When a roughness tester parks its pickup, a fixed finger in the drive must lift the stylus off the work by a ramp on the moving pickup holder. Measured from the drive's front, centre line and sole, the ramp sticks out from y = -4.5 to -6.2 mm, and its underside rises from z = 10.5 at x = 32 to z = 12.1 at x = 35.6 before it travels 21 mm rearwards; the frame's flat underside at z = 14.5 has M1.6 threads at x = 47 and 53, y = -8.3, a circuit board begins at x = 61.2, and a spring on the slide passes below at z = 8.7. The first 17.5 mm are the trace and must stay free, lifting should start near 19.6 mm and be adjustable, the ramp presses down with up to 1.7 N, and 1,200 are needed a year.

The finger has to reach in beside the holder from a flat surface above it, which one bent strip can do. I laser cut it from 0.5 mm stainless 304, fold it once and tumble it.

The flange lies under the frame. A web 3 mm wide comes down behind the ramp's last position, and from it the finger points 5.5 mm forwards, 0.5 mm clear of the holder's side. It fills the height from 9.3 to 11 mm, so the slide's spring passes 0.6 mm below it.

The tip's upper corner has a 0.8 mm radius, on which the ramp starts to climb gently. Slots 3 mm long let the fitter shift the plate 0.6 mm each way to set that moment.

The neck at the fold is the weakest place. It is twisted by 1.7 x 6.5 = 11 N mm, which gives 11/(0.3 x 3 x 0.5²) = 49 MPa in shear. Stainless 304 takes over 100.

The part in build123d (millimetres):

```python
"""Lift plate."""

from build123d import *

FRAME_W = 20.6
DECK = 14.5
LIFT_T, LIFT_Y, LIFT_X, LIFT_WEB, FINGER, FINGER_R = 0.5, -5.5, (43.5, 60.6), 57.6, (52.1, 9.3, 11), 0.8
LIFT_SCREWS = [(47, -8.3), (53, -8.3)]  # a ball-end key reaches them from below, past the drive's 3 mm guide shaft at y = -7.8, z = 6
SMALL_CLEAR = 1.8
CUT = Mode.SUBTRACT


def block(x, y, z):
    return Solid.make_box(x[1] - x[0], y[1] - y[0], z[1] - z[0], Plane((x[0], y[0], z[0])))


with BuildPart() as plate:
    with BuildSketch(Plane.YZ.offset(LIFT_X[0])) as section:
        inner, outer = (LIFT_Y, DECK - LIFT_T), (LIFT_Y + LIFT_T, DECK)
        Polygon((-FRAME_W / 2, DECK), (-FRAME_W / 2, inner[1]), inner, (LIFT_Y, FINGER[1]), (outer[0], FINGER[1]), outer, align=None)
        fillet(section.vertices().sort_by_distance(inner)[0], LIFT_T)
        fillet(section.vertices().sort_by_distance(outer)[0], 2 * LIFT_T)
    extrude(amount=LIFT_X[1] - LIFT_X[0])
    add(block((LIFT_X[0], LIFT_WEB), (LIFT_Y - 2 * LIFT_T, 0), (FINGER[2], DECK)), mode=CUT)
    add(block((LIFT_X[0], FINGER[0]), (LIFT_Y, 0), (0, DECK)), mode=CUT)
    fillet(plate.edges().filter_by(Axis.Y).sort_by_distance((FINGER[0], LIFT_Y, FINGER[2]))[0], FINGER_R)
    with BuildSketch(Plane.XY.offset(DECK)):  # the slots set where lifting starts
        with Locations(LIFT_SCREWS):
            SlotOverall(SMALL_CLEAR + 1.2, SMALL_CLEAR)
    extrude(amount=-LIFT_T, mode=CUT)

result = plate.part
```
